Each floating screw of an amphibious rover is a welded aluminium hull. This part closes each end of it and takes the bolted disc that drives or carries the hull.

- The hull's end is a flat 4 mm wall with a 213 mm hole; the part is welded there.
- The disc locates in a 182 mm bore, which it enters by 2 mm, and is held by six M8 screws on a 196 mm circle. They reach 12 mm in.
- Six M10 cap heads, 10 mm high on a 68 mm circle, stand out of the disc toward the hull.
- Peak torque is 400 N m.
- The hull must stay watertight with the disc removed, and be air-tested from this end through an M10 x 1 plug.
- Both ends of a hull must run true after welding.
- It works submerged in gritty water. 96 a year.

The part has to be a weld ring, a bolting face and a bulkhead at once, so I turn it from a slice of 6061-T6 bar. A 230 mm flange, 4 mm thick, laps over the hull's wall, and a 212 mm body drops into its hole.

The screws need depth, but a through hole would leak. The body is 21 mm deep, the threads run 14 and the drill stops at 17, which leaves 4 mm of metal closed. At 400 N m each screw carries 400 / 0.098 / 6 = 680 N, which is light work for M8.

A 5 mm floor seals the middle. It lies 12 mm below the face, so the 10 mm screw heads clear it by 2. The test plug's thread goes through its centre.

Welding pulls the ring out of true. The face and the 182 mm bore are therefore finished after welding, both ends of the hull in line.

The part in FreeCAD (millimetres):

```python
"""Hub."""

import math
import FreeCAD as App
import Part
from FreeCAD import Vector


def sin(degrees):
    return math.sin(math.radians(degrees))


def cos(degrees):
    return math.cos(math.radians(degrees))


def polar(radius, degrees):
    return radius * cos(degrees), radius * sin(degrees)


def circle_of(diameter, count, first=0):
    return [polar(diameter / 2, first + 360 * k / count) for k in range(count)]


TAP_DRILL = {3: 2.5, 4: 3.3, 5: 4.2, 6: 5, 8: 6.8, 10: 8.5, 16: 14}
HUB_R, HUB_FLANGE_R, HUB_FLANGE, HUB_DEEP, HUB_FLOOR, RECESS_R, RECESS = 106, 115, 4, 21, 5, 91, 12
DISC_BOLTS = circle_of(196, 6)
HUB_THREAD = 14
HUB_PROFILE = [(5, -RECESS - HUB_FLOOR), (RECESS_R - 2, -RECESS - HUB_FLOOR), (RECESS_R - 2, -HUB_DEEP), (HUB_R, -HUB_DEEP, 1), (HUB_R, -HUB_FLANGE), (HUB_FLANGE_R, -HUB_FLANGE),
               (HUB_FLANGE_R, 0, 0.5), (RECESS_R, 0, 0.5), (RECESS_R, -HUB_FLANGE), (RECESS_R - 2, -HUB_FLANGE), (RECESS_R - 2, -RECESS), (5, -RECESS)]


def chamfered(profile):
    """The corners of a turned profile; a third figure is that corner's chamfer."""
    corners = []
    for before, point, after in zip(profile[-1:] + profile[:-1], profile, profile[1:] + profile[:1]):
        here = Vector(point[0], 0, point[1])
        steps = [(Vector(other[0], 0, other[1]) - here).normalize() * point[2] for other in (before, after)] if len(point) > 2 else [Vector()]
        corners += [here + step for step in steps]
    return corners


def half_section(profile):
    corners = chamfered(profile)
    return Part.Face(Part.makePolygon(corners + corners[:1]))


def drilling(points, diameter, depth):
    return [Part.makeCylinder(diameter / 2, depth, Vector(x, y, -depth)) for x, y in points]


hub = half_section(HUB_PROFILE).revolve(Vector(0, 0, 0), Vector(0, 0, 1), 360)
hub = hub.cut(drilling(DISC_BOLTS, 8, HUB_THREAD))  # blind, so the hull stays sealed
hub = hub.cut(drilling(DISC_BOLTS, TAP_DRILL[8], HUB_THREAD + 3))

result = hub
Part.show(result)
```
